Give a child's tabletop robot a right arm: a fixed ornament that points forward from its side wall and survives handling, 3,000 a year. It goes on two M3 rods that stand out of the wall 17.5 mm apart on a level line, under 2.4 mm nuts, and measured from the middle of that line, two 1.7 mm motor leads climb the wall's front corner about 18 to 22 mm ahead and stand up to about 1.4 mm outside the wall's plane. A wheel of 20 mm radius turns 4.8 mm outside the wall, its axle 20.3 mm below the rods, and nothing may reach more than 50 mm ahead.

An arm that only has to look like one can be a strip of 1.5 mm card from a steel-rule die. Card and nut together stand 3.9 mm off the wall, which leaves 0.9 mm to the wheel.

A straight strip would press on the motor leads. Two opposite creases of 15°, with 10 mm between them, step the hand out by 2.7 mm and leave it parallel to the wall. The first crease begins 14 mm ahead of the rods' middle, so the strip is already rising where the leads pass.

The strip is 9.2 mm high, which leaves 3 mm of card above and below the 3.2 mm rod holes. Ahead of the first crease it droops by 6°, so that it reads as an arm and not as a bracket. A notch 3.2 mm wide and 3.6 mm deep makes the end a claw, 39 mm ahead of the rods' middle. Outer corners are rounded for small hands.

The model, in FreeCAD:

```python
"""Right arm. Along +x from the middle of its bolts, stepped out along +z to clear the motor leads."""

import FreeCAD as App
import Part
from FreeCAD import Vector
from math import cos, radians, sin, tan

CARD = 1.5  # E-flute corrugated board, drawn solid
FOLD_R = 1.5  # inside radius of every crease
FOLD = FOLD_R + CARD
BOLT_HOLE = 3.2
MOUNT_PITCH = 17.5
ARM_H, ARM_REAR, ARM_FRONT = 9.2, 13.4, 14.0
ARM_ANGLE, ARM_MIDDLE, ARM_HAND, ARM_DROOP = 15.0, 10.0, 14.5, 6.0
WRIST_DROP = ARM_MIDDLE * tan(radians(ARM_DROOP))
CLAW_W, CLAW_DEEP = 3.2, 3.6


def rounded(corners):
    """An outline through corners (u, v) or (u, v, radius)."""
    points = [Vector(c[0], c[1], 0) for c in corners]
    edges, ends = [], []
    for i, corner in enumerate(corners):
        p = points[i]
        if len(corner) == 2:
            ends.append((p, p))
            continue
        r = corner[2]
        back = (points[i - 1] - p).normalize()
        ahead = (points[(i + 1) % len(points)] - p).normalize()
        inward = (back + ahead).normalize()
        half_angle = back.getAngle(ahead) / 2
        setback = r / tan(half_angle)
        start, end = p + back * setback, p + ahead * setback
        middle = p + inward * (r / sin(half_angle) - r)
        edges.append(Part.Arc(start, middle, end).toShape())
        ends.append((start, end))
    for i in range(len(ends)):
        edges.append(Part.LineSegment(ends[i - 1][1], ends[i][0]).toShape())
    return Part.Face(Part.Wire(Part.sortEdges(edges)[0]))


def crease(centre, start, sweep):
    """The section of a crease about centre, from the direction start through sweep degrees."""
    def at(radius, angle):
        return centre + Vector(cos(radians(angle)), 0, sin(radians(angle))) * radius

    middle, end = start + sweep / 2, start + sweep
    inner = Part.Arc(at(FOLD_R, start), at(FOLD_R, middle), at(FOLD_R, end)).toShape()
    outer = Part.Arc(at(FOLD, end), at(FOLD, middle), at(FOLD, start)).toShape()
    return Part.Face(Part.Wire([
        inner,
        Part.LineSegment(at(FOLD_R, end), at(FOLD, end)).toShape(),
        outer,
        Part.LineSegment(at(FOLD, start), at(FOLD_R, start)).toShape(),
    ]))


def shoulder_panel():
    panel = rounded([(-ARM_REAR, -ARM_H / 2, 2), (ARM_FRONT, -ARM_H / 2), (ARM_FRONT, ARM_H / 2), (-ARM_REAR, ARM_H / 2, 2)])
    panel = panel.extrude(Vector(0, 0, CARD))
    for x in (-MOUNT_PITCH / 2, MOUNT_PITCH / 2):
        panel = panel.cut(Part.makeCylinder(BOLT_HOLE / 2, CARD + 2, Vector(x, 0, -1)))
    return panel


def drooping(corners):
    return rounded([(u, v - u * tan(radians(ARM_DROOP)), *r) for u, v, *r in corners])


def forearm_panel():
    panel = drooping([(0, -ARM_H / 2), (ARM_MIDDLE, -ARM_H / 2), (ARM_MIDDLE, ARM_H / 2), (0, ARM_H / 2)])
    return panel.extrude(Vector(0, 0, CARD))


def hand_panel():
    half = [(0, ARM_H / 2), (ARM_HAND, ARM_H / 2, 1.7), (ARM_HAND, CLAW_W / 2, 0.8), (ARM_HAND - CLAW_DEEP, CLAW_W / 2, 1.2)]
    panel = drooping(half + [(u, -v, *r) for u, v, *r in reversed(half)])
    return panel.extrude(Vector(0, 0, CARD))


slope = App.Rotation(Vector(0, 1, 0), -ARM_ANGLE)
elbow = Vector(ARM_FRONT, 0, FOLD)
forearm = elbow + slope.multVec(Vector(0, 0, -FOLD))
wrist = forearm + slope.multVec(Vector(ARM_MIDDLE, -WRIST_DROP, -FOLD_R))
side = Vector(0, ARM_H / 2, 0)

arm = shoulder_panel().multiFuse([
    crease(elbow - side, -90, ARM_ANGLE).extrude(side * 2),
    forearm_panel().transformed(App.Placement(forearm, slope).toMatrix()),
    crease(wrist - side, 90, ARM_ANGLE).extrude(side * 2),
    hand_panel().translated(wrist + Vector(0, 0, FOLD_R)),
])

result = arm.removeSplitter()
Part.show(result)
```
